A frame round the display of a small drawing robot's face. It carries a dark pane and hides everything but the picture. Millimetres; x across, z up, depth forward from the pod's flat front.

- Bonded to that flat within a closed cubic B-spline with control points x,z: -40,52; -38,59.5; -31.5,68.5; -23,75.5; 1,77; 25.5,77; 37,75; 41.5,66.5; 42.5,58; 39,46; 29,36.5; 13.5,32.5; -11.5,31.5; -26.5,33.5; -36.5,41.5.
- A locating ring on the flat stands 1 high, its outer edge 3.8 inside the curve.
- The display is 49.7 × 25.8, centred on x 0.55, z 56, and stands 1.5 proud of the flat, through a gap in the ring. Its active area, 42.7 × 22.7, is centred on x 2.5, z 56.
- The pane's edge runs 2.7 inside the curve, and its flat back lies at depth 2.7.
- Handled by children indoors; 1,500 a year.

The frame must block light and take glue, so it is moulded in black PC-ABS. It is 4.5 mm deep, and its outside draws in by 1.2 mm toward the front, which also lets it leave the mould.

A 1 mm floor does the masking. Its opening is 43.3 × 23.3 mm, 0.3 mm larger than the active area on each side. Behind the floor a recess 1.7 mm deep leaves 0.2 mm over the display's glass. The recess wall runs 3.6 mm inside the outline, so it slips over the locating ring with 0.2 mm to spare and leaves a 3.6 mm wide land for adhesive.

In front, a rebate 2.6 mm inside the outline takes the pane with a 0.1 mm gap. The rim round it stands 1.8 mm above the floor and is still 1.37 mm wide at its front edge.

The walls of the recess, the opening and the rebate run along the mould's pull, and would drag on it if they were straight. So the recess widens by 1° a side toward the back, and the opening and the rebate toward the front; that takes 0.03 mm a side at most. Their sizes above hold at the narrow end, so no fit gets tighter.

The model, in build123d:

```python
"""Bezel. The pod's flat front lies at y = -5, and depth runs from there toward -y."""

import math
from build123d import *

FACE_Y = -5
BEZEL_Y = -9.5
POD_POLE = 8, 55  # x and z toward which the pod's back closes
FACE = [  # x and z round the black bezel
    (-40, 52), (-38, 59.5), (-31.5, 68.5), (-23, 75.5), (1, 77), (25.5, 77), (37, 75), (41.5, 66.5),
    (42.5, 58), (39, 46), (29, 36.5), (13.5, 32.5), (-11.5, 31.5), (-26.5, 33.5), (-36.5, 41.5),
]
GIRTH = [  # x and z round the seam of the pod
    (-58, 50), (-53, 59), (-43, 68), (-25, 77), (1.5, 79.5), (31, 78.5), (44.5, 74.5), (51.5, 66.5),
    (51.5, 59), (46.5, 46), (35.5, 36.5), (16.5, 31), (-12, 29.5), (-36, 33), (-53, 40.5),
]
BEZEL_INSETS = 1.2, 2.6, 3.6  # front edge, window rebate, opening
WINDOW_BACK = -7.7
MASK_T = 1
DRAFT = 1  # degrees, on the walls of recess, opening and rebate
EYE_X = 2.5
EYE_Z = 55
PANEL_ACTIVE = (42.7, 22.7)
FOAM = (42, 24, 6)
FACE_BOARD = Plane(Pos(0, 1, EYE_Z + 1) * Rot(-90, 0, 0))


def along(rows, t, closed=False):
    """The point at t of the smooth curve (a cubic B-spline) that the rows control."""
    n = len(rows)
    i = math.floor(t) if closed else min(max(math.floor(t), 0), n - 2)
    s, pick = t - i, lambda k: rows[k % n] if closed or 0 <= k < n else rows[0] * 2 - rows[1] if k < 0 else rows[-1] * 2 - rows[-2]
    weights = (1 - s) ** 3, 3 * s**3 - 6 * s * s + 4, 3 * (s + s * s - s**3) + 1, s**3
    return sum((pick(i + k - 1) * (w / 6) for k, w in enumerate(weights) if k), pick(i - 1) * (weights[0] / 6))


def steps(start, end, per_row=5):
    count = max(round(abs(end - start) * per_row), 3)
    return [start + (end - start) * k / count for k in range(count + 1)]


def loop(points):
    """A smooth ring through an even number of points, in two halves."""
    n = len(points)
    tangent = lambda k: (points[(k + 1) % n] - points[k - 1]) / 2
    return [Edge.make_spline((points + points[:1])[k:k + n // 2 + 1], [tangent(k), tangent((k + n // 2) % n)], parameters=list(range(n // 2 + 1)), scale=False) for k in (0, n // 2)]


def pod_ring(y, blend=1.0, size=1.0, inset=0.0):
    """A ring of the pod at depth y: between the face's outline (blend 0) and the girth (1), scaled toward the pod's back, and drawn in by inset."""
    rows = [Vector(f[0], y, f[1]) * (1 - blend) + Vector(g[0], y, g[1]) * blend for f, g in zip(FACE, GIRTH)]
    middle = Vector(POD_POLE[0], y, POD_POLE[1])
    at = lambda t: middle + (along(rows, t, True) - middle) * size
    return Wire(loop([at(t) + Vector(0, 1, 0).cross(at(t + 0.01) - at(t - 0.01)).normalized() * inset for t in steps(0, len(rows), 2)[:-1]]))


CUT = Mode.SUBTRACT
SLOPE = math.tan(math.radians(DRAFT))


def face_outline(y, inset):
    return Face(pod_ring(y, 0, 1, inset))


def cut_pocket(floor, mouth, inset):
    """A pocket between two values of y: its inset holds at the floor, and the draft widens it toward the mouth."""
    loft([face_outline(floor, inset), face_outline(mouth, inset - abs(mouth - floor) * SLOPE)], mode=CUT)


PANEL_AT = Plane(FACE_BOARD.location * Pos(EYE_X, 0, -FOAM[2]) * Rot(180, 0, 0))  # behind the middle of the panel's active area, looking forward

edge, rebate, opening = BEZEL_INSETS
recess = FACE_Y - WINDOW_BACK - MASK_T  # its depth
with BuildPart() as bezel:
    loft([face_outline(FACE_Y, 0), face_outline(BEZEL_Y, edge)])
    cut_pocket(FACE_Y - recess, FACE_Y + 1, opening)
    for depth in (0, 5):  # the opening's size holds at the back of the floor
        with BuildSketch(PANEL_AT.offset(depth)):
            Rectangle(*(size + 0.6 + 2 * (depth - recess) * SLOPE for size in PANEL_ACTIVE))
    loft(mode=CUT)
    cut_pocket(WINDOW_BACK, BEZEL_Y - 1, rebate)

result = bezel.part
```
